Each rotor of a racing quadcopter sits on its own arm. One part must serve all four corners, turned over where needed.

Datum: inner clamp screw, x toward the motor.
- M3 clamp screws at x 0 and 21, between plates that end near x 28.
- Motor at x 91.7: 27.9 mm across, M3 screws on 16 and 19 mm circles, on the diagonals.
- Speed controller on top, 13.3 mm wide, from x 29.5 to 62.5.
- The frame's middle planes cross at (-21.3, 3.4) and run at -54° and +36°; the other arms lie beyond them.
- A 5.7 mm screw head hangs from the upper plate at (7.2, -9.9).
- The arm must come out lengthwise with the inner screw only slackened, because that screw also holds the stack of circuit boards.
- Thrust is 9 N upward. Crashes are frequent, and the tip should shield the motor.
- 12,000 a year.

Thrust bends the arm most at the outer screw, 70.7 mm from the motor. There it is 19.4 mm wide, less a 3.2 mm hole, so at 4 mm thickness the stress is 9 x 70.7/(16.2 x 4²/6) = 15 MPa. Carbon-fibre phenolic laminate, routed with its fibres lengthwise, carries that easily. It will not survive a hard crash; I accept that, since the arm is quick to change.

The root is a fork, open toward the frame's centre, so the arm slides off the inner screw. A second cut lets it pass the hanging screw head. The root's end follows both middle planes at 0.05 mm, so that a turned arm meets its neighbours.

The waist is 15 mm wide, just wider than the speed controller. At the tip, lobes about 38 mm across reach past the motor on the corners and take knocks from anything wide before it does. Between them the motor overhangs the arm, by 3.3 mm straight ahead, so a thin branch can still strike it. To shield it there too, the notch corners in `ARM_TIP`, now 10.2 mm ahead of the motor's axis and 10.7 mm beside it, must move out to 14.5 mm, just past the motor's radius of 13.95 mm. Four radial slots fit both screw circles, either way up.

The part in CadQuery (millimetres):

```python
"""Arm. Origin at the inner screw. The front right and rear left arms lie on their other face.
With the outer screw out and the inner one slack, the arm slides out lengthwise; the board stack stays on its screws."""

from math import atan2, copysign, cos, tan
import cadquery as cq

ARM_T = 4
STACK = 30.5
HALF = STACK / 2
MID_X = 27.5
ARM_ANGLE = 54
ARM_SCREWS, ARM_REACH = 21, 91.7  # from the inner screw to the outer screw, and to the motor
ROOT_GAP = 0.05  # each root's distance from the frame's middle planes
M3_HOLE = 3.2
HEAD_ROOM = 6.4
CUT_R = 0.9
MOTOR_HOLES = (8, 9.5)
SEAT_HOLE = 7
ARM_AT = cq.Location((HALF, HALF, 0), (0, 0, 1), ARM_ANGLE)  # front left


def from_root(x, y):
    """A point of the frame's plan in the front left arm's own axes."""
    return (ARM_AT.inverse * cq.Location((x, y, 0))).toTuple()[0][:2]


def outline(corners):
    """A polygon of corners (x, y, radius)."""
    points = [cq.Vector(x, y, 0) for x, y, _ in corners]
    turns = []
    for before, point, after, (_, _, radius) in zip(points[-1:] + points, points, points[1:] + points[:1], corners):
        way_in, way_out = (point - before).normalized(), (after - point).normalized()
        turn = atan2(way_in.cross(way_out).z, way_in.dot(way_out))
        left = cq.Vector(0, 0, 1).cross((way_in + way_out).normalized())
        reach = radius * abs(tan(turn / 2))
        middle = point + left * copysign(radius / cos(turn / 2) - radius, turn)
        turns.append((point - way_in * reach, middle, point + way_out * reach))
    first = turns[0][0]
    line = cq.Workplane("XY").moveTo(first.x, first.y).threePointArc(*turns[0][1:])
    for start, middle, end in turns[1:]:
        line = line.lineTo(start.x, start.y).threePointArc(middle, end)
    return line.close()


def flipped(corners):
    """The mirror image across the x axis, in the order that continues the outline."""
    return [(x, -y, r) for x, y, r in reversed(corners) if y]


ARM_TIP = [(10.2, 0, 1.1), (20.4, 10.2, 5), (15.6, 16, 14), (9.6, 20.6, 4.5), (0, 10.7, 2.5), (-7, 17, 5.5), (-18.9, 7.5, 18)]


def motor_seat(hole=SEAT_HOLE, slot=M3_HOLE):
    """The centre hole and four radial slots."""
    return (
        cq.Workplane("XY")
        .circle(hole / 2)
        .polarArray(sum(MOTOR_HOLES) / 2, 45, 360, 4)
        .slot2D(MOTOR_HOLES[1] - MOTOR_HOLES[0] + slot, slot)
        .extrude(ARM_T)
    )


side = [(ARM_REACH + x, y, r) for x, y, r in ARM_TIP] + [(37, 7.5, 60), (ARM_SCREWS - 1, 10, 25)]
# The roots face each other along the frame's middle planes, and meet when a knock turns an arm
root = [(5, 7.6, 12), *[(*from_root(x, y), 1) for x, y in ((ROOT_GAP, 20), (ROOT_GAP, 9), (9, ROOT_GAP), (14.5, ROOT_GAP))]]

arm = outline(side + root + flipped(side)).extrude(ARM_T)
for (x, y), width in (((0, 0), M3_HOLE), (from_root(MID_X, HALF), HEAD_ROOM)):  # a fork round the inner screw, and a way past a standoff screw's head
    arm = arm.cut(cq.Workplane("XY").center(x - STACK / 2, y).slot2D(STACK + width, width).extrude(ARM_T))
arm = (
    arm.edges("|Z")
    .edges(cq.selectors.BoxSelector((-STACK, -M3_HOLE, 0), (-M3_HOLE, M3_HOLE, ARM_T)))
    .fillet(CUT_R)
)
arm = arm.cut(cq.Workplane("XY").center(ARM_SCREWS, 0).circle(M3_HOLE / 2).extrude(ARM_T))
arm = arm.cut(motor_seat().translate((ARM_REACH, 0, 0)))

result = arm
```
